Space is tight round this gear, which brings a small servo's drive to its last pinion with 134 mN m at stall. A steel pinion of 11 teeth (module 0.3, 20°, shift +0.4) drives it from an axis 6.9 mm away with 28 N; on the opposite side, 8.6 mm away, stands an output shaft 6.03 mm across. Heights start from the top of the output's wheel, over which this gear passes: the last pinion ends its full teeth at 0.25 mm and offers a seat above them, where its ten teeth run on as stubs turned to 4.83 mm across, the driving teeth end at 1.65 mm, and a fixed bush lies at 1.8 mm. It runs greased, and 30,000 are made yearly.

Module 0.3 at 6.9 mm leaves 35 teeth. The output shaft limits the radius to 8.6 - 3.015 = 5.58 mm. With a shift of -0.4, which the driver's +0.4 asks for anyway, the tips come to 10.85 mm across and pass the shaft with 0.16 mm to spare.

The ring is 1.4 mm thick. It sits on the pinion's teeth at 0.25 mm and ends level with the driving teeth, 0.15 mm under the bush. It takes 28 N on that face, and I estimate flank pressures above 1,000 MPa, so it is 42CrMo4, not bronze or plastic.

Without hub or step it is a flat ring, turned and reamed in one holding, then hobbed in stacks on an arbor. The 4.8 mm hole is nominally 0.03 mm tight on the seat and must hold 134 / 2.4 = 56 N there. A 0.15 mm lead-in starts the press straight.

CAD program (CadQuery, mm):

```python
"""Third wheel, drawn upside down: z = 0 is its upper face, 1.65 mm above the output's wheel, and the lead-in at z = 1.4 faces down to the last pinion's teeth."""

import cadquery as cq
from math import acos, cos, degrees, dist, pi, radians, sin, tan


class Gear:
    def __init__(self, module, teeth, shift, thinning, tip_d, face, pressure_angle=20, root_fillet=0.35):
        self.module = module
        self.teeth = teeth
        self.shift = shift
        self.thinning = thinning
        self.tip_d = tip_d
        self.face = face
        self.pressure_angle = pressure_angle
        self.root_fillet = root_fillet


THIRD_WHEEL = Gear(0.3, 35, -0.4, 0.015, 10.85, 1.4)  # tempered steel: its flanks see about 1300 MPa at stall, 660 at the rated torque


class Seat:
    def __init__(self, d, length):
        self.d = d
        self.length = length


THIRD_SEAT = Seat(4.8, THIRD_WHEEL.face)
SEAT_LEAD_IN = 0.15


def root_d(gear):
    return gear.module * (gear.teeth - 2.5 + 2 * gear.shift)


def gear_outline(gear):
    """Involute spur gear with one tooth on +x."""
    pitch_r = gear.module * gear.teeth / 2
    angle = radians(gear.pressure_angle)
    base_r, root_r, tip_r = pitch_r * cos(angle), root_d(gear) / 2, gear.tip_d / 2
    thickness = gear.module * (pi / 2 + 2 * gear.shift * tan(angle)) - gear.thinning

    def flank(r, side, tooth, aside=0):
        roll = acos(min(base_r / r, 1))
        half = thickness / (2 * pitch_r) + tan(angle) - angle - tan(roll) + roll + aside / r
        return polar(r, 360 * tooth / gear.teeth + side * degrees(half))

    root_gap = dist(flank(root_r, 1, 0), flank(root_r, -1, 1))
    fillet_r = min(gear.root_fillet * gear.module, 0.44 * root_gap)
    bulge = fillet_r * (1 - cos(pi / 4))
    foot_r = max(base_r, root_r + fillet_r)
    middle_r = (foot_r + tip_r) / 2

    outline = cq.Workplane("XY").moveTo(*flank(root_r, -1, 0, fillet_r))
    for tooth in range(gear.teeth):
        outline = outline.threePointArc(flank(root_r + bulge, -1, tooth, bulge), flank(root_r + fillet_r, -1, tooth))
        if foot_r == base_r:
            outline = outline.lineTo(*flank(base_r, -1, tooth))
        outline = (
            outline.threePointArc(flank(middle_r, -1, tooth), flank(tip_r, -1, tooth))
            .threePointArc(flank(tip_r, 0, tooth), flank(tip_r, 1, tooth))
            .threePointArc(flank(middle_r, 1, tooth), flank(foot_r, 1, tooth))
        )
        if foot_r == base_r:
            outline = outline.lineTo(*flank(root_r + fillet_r, 1, tooth))
        outline = (
            outline.threePointArc(flank(root_r + bulge, 1, tooth, bulge), flank(root_r, 1, tooth, fillet_r))
            .threePointArc(flank(root_r, 0, tooth + 0.5), flank(root_r, -1, tooth + 1, fillet_r))
        )
    return outline.close()


def polar(r, angle):
    return r * cos(radians(angle)), r * sin(radians(angle))


def hole_section(d, length, lead_in):
    """A through hole that is entered from its upper end."""
    r = d / 2
    return cq.Workplane("XZ").polyline([(0, 0), (r, 0), (r, length - lead_in), (r + lead_in, length), (0, length)]).close()


gear = THIRD_WHEEL
bore = THIRD_SEAT.d
lead_in = SEAT_LEAD_IN

blank = gear_outline(gear).extrude(gear.face)
result = blank.cut(hole_section(bore, gear.face, lead_in).revolve(360, (0, 0), (0, 1)))
```
